Customers bolt their tools to this piece at the end of a robot arm, so its front must follow ISO 9409-1-100-6-M8: six M8 threads on a 100 mm circle, an 8 H7 pin hole on the same circle, a 63 H7 centring bore and 125 mm outside. Behind it a reducer's output, 76 mm in diameter, stands 6 mm proud of its housing, with eight M6 threads on a 46 mm circle and a 6 mm dowel that projects 4 mm at a radius of 32. It carries 60 kg, centred up to 100 mm in front, and 240 N m of peak torque; a 4 mm gauge pin must find its zero position at the rim. 1,500 a year, in a dusty workshop.

Tools are changed often, so the threads and the centring bore need hard-wearing steel. I turn the flange from tempered 42CrMo4, drill it and blacken it.

It is 14 mm thick over the reducer's output. A 3 mm skirt reaches over the output's edge to centre the flange, and still clears the housing by 3 mm. The skirt also makes the rim 17 mm thick, which gives the M8 threads their length.

The centring bore is 7 mm deep and must stay free for the tool's spigot, so the eight M6 screws are countersunk into its floor. At 12 kN each they hold 8 × 12,000 × 0.12 × 0.023 = 265 N m by friction. Against 240 that is a thin margin, so they must be tightened fully. The dowel's hole has 0.2 mm of play, because the skirt does the centring. The pin hole is held to 0.02 mm.

CAD program (build123d, mm):

```python
"""Tool flange."""

import math
from collections import namedtuple
from build123d import *

WAYS = {"+X": Vector(1, 0, 0), "-X": Vector(-1, 0, 0), "+Y": Vector(0, 1, 0), "-Y": Vector(0, -1, 0), "+Z": Vector(0, 0, 1), "-Z": Vector(0, 0, -1)}
Flat = namedtuple("Flat", "way at width height over", defaults=(12,))  # over: how much may stand above it
Seat = namedtuple("Seat", "way at d depth cored edge", defaults=(0, 0))  # cored: the hole that is there before; edge: lead-in of a fit
Recess = namedtuple("Recess", "way at d depth hub")
Holes = namedtuple("Holes", "way points d depth kind sunk fine", defaults=("plain", None, 0))  # kind: plain, tap, tap through, ream, ream to point; sunk: (d, depth), depth 0 for a countersink; fine: pitch
PITCH = {3: 0.5, 4: 0.7, 5: 0.8, 6: 1, 8: 1.25, 10: 1.5, 12: 1.75, 16: 2}
CORE = {3: 2.5, 4: 3.3, 5: 4.2, 6: 5, 8: 6.8, 10: 8.5, 12: 10.2, 16: 14}
CLEAR = {3: 3.4, 4: 4.5, 5: 5.5, 6: 6.6, 8: 9, 10: 11, 12: 13.5, 16: 17.5}
KEY = {9: (3, 3, 1.8), 10: (3, 3, 1.8), 12: (4, 4, 2.5), 15: (5, 5, 3), 17: (5, 5, 3), 24: (8, 7, 4), 30: (8, 7, 4), 32: (10, 8, 5)}  # DIN 6885 by shaft: width, height, depth in the shaft
DOWEL_PLAY = 0.1  # a dowel is pressed into one piece, and has this much play on each side in the other's reamed hole
ZERO_PIN, CLOCK_PIN, CLOCK_PIN_L = 4, 6, 12  # the calibration gauge's pins; ISO 2338, between each carrier and its link


def facing(way, at=(0, 0, 0)):
    """The place at a point whose z looks along way."""
    return Plane(origin=Vector(at), x_dir=(0, 1, 0) if "X" in way else (1, 0, 0), z_dir=WAYS[way]).location


def circle(way, at, d, count, start=None):
    """A bolt circle; it starts half a pitch from the face's x axis unless start is given."""
    first = 180 / count if start is None else start
    return tuple(tuple((facing(way, at) * Rot(0, 0, first + 360 * k / count) * Pos(d / 2, 0)).position) for k in range(count))


def zero_hole(way, at, depth=8):
    """One of the two seats, on either side of a joint, that the calibration gauge enters only when the axis stands at zero"""
    return Holes(way, (at,), ZERO_PIN, depth, "ream to point")


Reducer = namedtuple("Reducer", "pilot pilot_h flange flange_h nose_h carrier out sun case_bolts out_bolts ratio")  # bolts: circle, count, thread
REDUCER = {1: Reducer(300, 36, 346, 32, 50, 256, 60, 104, (322, 12, 12), (200, 9, 16), 35),
           2: Reducer(240, 38, 284, 25, 43, 200, 57, 46, (262, 20, 10), (160, 16, 12), 153),
           3: Reducer(170, 34, 210, 18, 28, 140, 38, 36, (190, 16, 8), (110, 12, 10), 145),
           4: Reducer(152, 36, 186, 18, 56, 132, 66, 74, (170, 12, 8), (114, 12, 8), 33),  # the long type, with its main bearings 76 apart
           5: Reducer(112, 10, 133, 12, 31, 94, 37, 24, (123, 16, 5), (72, 8, 8), 41),  # bolted from the back: it seats on its flange's front, and its nose is the pilot
           6: Reducer(84, 5, 110, 22, 28, 76, 34, 20, (98, 8, 5), (46, 8, 6), 33)}


def clock_hole(axis, way, at, d=CLOCK_PIN + 2 * DOWEL_PLAY, kind="ream"):
    """For the dowel between two of a carrier's screws; it has play, so that the pilot alone centres."""
    across = REDUCER[axis].out_bolts[0] + 18 * (axis == 6)  # in the tool flange it stands outside the countersinks
    return Holes(way, circle(way, at, across, 1, 0), d, CLOCK_PIN_L / 2 + (kind == "ream"), kind)


def carrier_holes(axis, way, at, depth, sunk=None):
    pcd, count, m = REDUCER[axis].out_bolts
    return Holes(way, circle(way, at, pcd, count), CLEAR[m], depth, "plain", sunk)


Keyway = namedtuple("Keyway", "shaft start end")  # along z, on the +x side; start and end are the cutter's centres
FLANGE_D, FLANGE_T, FLANGE_SKIRT = 125, 14, 3
TOOL_CIRCLE, TOOL_PILOT, TOOL_RECESS, TOOL_PIN = 100, 63, 7, 8
TOOL_HOLES = Holes("+Z", circle("+Z", (0, 0, 0), TOOL_CIRCLE, 6, 0), 8, FLANGE_T + FLANGE_SKIRT, "tap through")
TOOL_PIN_HOLE = Holes("+Z", ((0, TOOL_CIRCLE / 2, 0),), TOOL_PIN, 10, "ream")
COUNTERSINK = 13.7
FLANGE_HOLES = carrier_holes(6, "+Z", (0, 0, -TOOL_RECESS), FLANGE_T - TOOL_RECESS, (COUNTERSINK, 0))
FLANGE_CLOCK, FLANGE_ZERO = clock_hole(6, "-Z", (0, 0, -FLANGE_T))._replace(depth=5), zero_hole("+X", (FLANGE_D / 2, 0, -8), 5)


def outline(points, radius=0, plane=Plane.XY):
    """A face through the points, with all corners rounded, or those whose point names a radius."""
    with BuildSketch(plane) as sketch:
        with BuildLine():
            Polyline(*(p[:2] for k, p in enumerate(points) if math.dist(p[:2], points[k - 1][:2]) > 1e-6), close=True)
        make_face()
        for x, y, r in (p for p in points if len(p) == 3):
            fillet(sketch.vertices().sort_by_distance((x, y, 0))[0], r)
        if radius:
            fillet(sketch.vertices(), radius)
    return sketch.sketch


def belt(circles, plane=Plane.XY):
    """The face that a band round the circles (x, y, radius) encloses."""
    lines = []
    for a in circles:
        for b in circles:
            if (gap := math.dist(a[:2], b[:2])) > abs(a[2] - b[2]):
                angle = (math.atan2(b[1] - a[1], b[0] - a[0]) - math.acos((a[2] - b[2]) / gap)) % math.tau
                reach = lambda c: c[0] * math.cos(angle) + c[1] * math.sin(angle) + c[2]
                if all(reach(c) < reach(a) + 1e-6 for c in circles):
                    lines.append((angle, a, b))
    lines.sort()
    on = lambda c, angle: (c[0] + c[2] * math.cos(angle), c[1] + c[2] * math.sin(angle))
    with BuildSketch(plane) as sketch:
        with BuildLine():
            for (angle, a, b), (then, _, _) in zip(lines, lines[1:] + lines[:1]):
                Line(on(a, angle), on(b, angle))
                ThreePointArc(on(b, angle), on(b, angle + (then - angle) % math.tau / 2), on(b, then))
        make_face()
    return sketch.sketch


def turned(*profile):
    """The solid that a profile of (radius, z) sweeps about z."""
    with BuildPart() as part:
        revolve(outline(profile, plane=Plane.XZ), Axis.Z)
    return part.part


def stepped(outside, inside=(), edge=0.5):
    """A turned profile from steps (diameter, from z, to z) that follow each other upward, with its end edges chamfered."""
    def side(steps, way):
        points = [(d / 2, z) for d, *span in steps for z in span]
        (r0, z0), (r1, z1) = points[0], points[-1]
        return [(r0 - way * edge, z0), (r0, z0 + edge), *points[1:-1], (r1, z1 - edge), (r1 - way * edge, z1)]
    return (*side(outside, 1), *(side(inside, -1)[::-1] if inside else ((0, outside[-1][2]), (0, outside[0][1]))))


def ring(d, bore, z0, z1):
    return turned((bore / 2, z0), (d / 2, z0), (d / 2, z1), (bore / 2, z1))


def cutters(feature):
    """The solids that a machined feature takes away."""
    if isinstance(feature, Flat):
        return [facing(feature.way, feature.at) * Pos(-feature.width / 2, -feature.height / 2) * Solid.make_box(feature.width, feature.height, feature.over)]
    r, depth = feature.d / 2, feature.depth
    if isinstance(feature, Recess):
        return [facing(feature.way, feature.at) * ring(feature.d, feature.hub, -depth, 0)]
    if isinstance(feature, Seat):
        return [facing(feature.way, feature.at) * turned((0, 0), (r + feature.edge, 0), (r, -feature.edge), (r, -depth), (0, -depth))]
    mouth = [(feature.sunk[0] / 2, 0), (feature.sunk[0] / 2, -feature.sunk[1]), (r, -feature.sunk[1] or r - feature.sunk[0] / 2)] if feature.sunk else [(r, 0)]
    floor = [(0, -depth - r * math.tan(math.radians(31)) * (feature.kind == "ream to point"))]
    if feature.kind == "tap":
        core, deep = CORE[feature.d] / 2, depth + 2 * PITCH[feature.d]
        floor = [(core, -depth), (core, -deep), (0, -deep - core * math.tan(math.radians(20)))]
    tool = turned((0, 0), *mouth, (r, -depth), *floor)
    return [facing(feature.way, p) * tool for p in feature.points]


def keyway(slot):
    """The keyway of a shaft, DIN 6885."""
    w, _, deep = KEY[slot.shaft]
    with BuildPart() as part:
        extrude(belt([(0, slot.start, w / 2), (0, slot.end, w / 2)], Plane.YZ.offset(slot.shaft / 2 - deep)), deep + 1, (1, 0, 0))
    return part.part


def machined(profile, *features):
    """A turned piece with holes or keyways."""
    with BuildPart() as part:
        add(turned(*profile))
        for feature in features:
            add(keyway(feature) if isinstance(feature, Keyway) else cutters(feature), mode=Mode.SUBTRACT)
    return part.part


TOOL_FLANGE = stepped([(FLANGE_D, -FLANGE_T - FLANGE_SKIRT, 0)], [(REDUCER[6].carrier, -FLANGE_T - FLANGE_SKIRT, -FLANGE_T), (30, -FLANGE_T, -TOOL_RECESS), (TOOL_PILOT, -TOOL_RECESS, 0)], 0.8)

result = machined(TOOL_FLANGE, TOOL_HOLES, TOOL_PIN_HOLE, FLANGE_HOLES, FLANGE_CLOCK, FLANGE_ZERO)
```
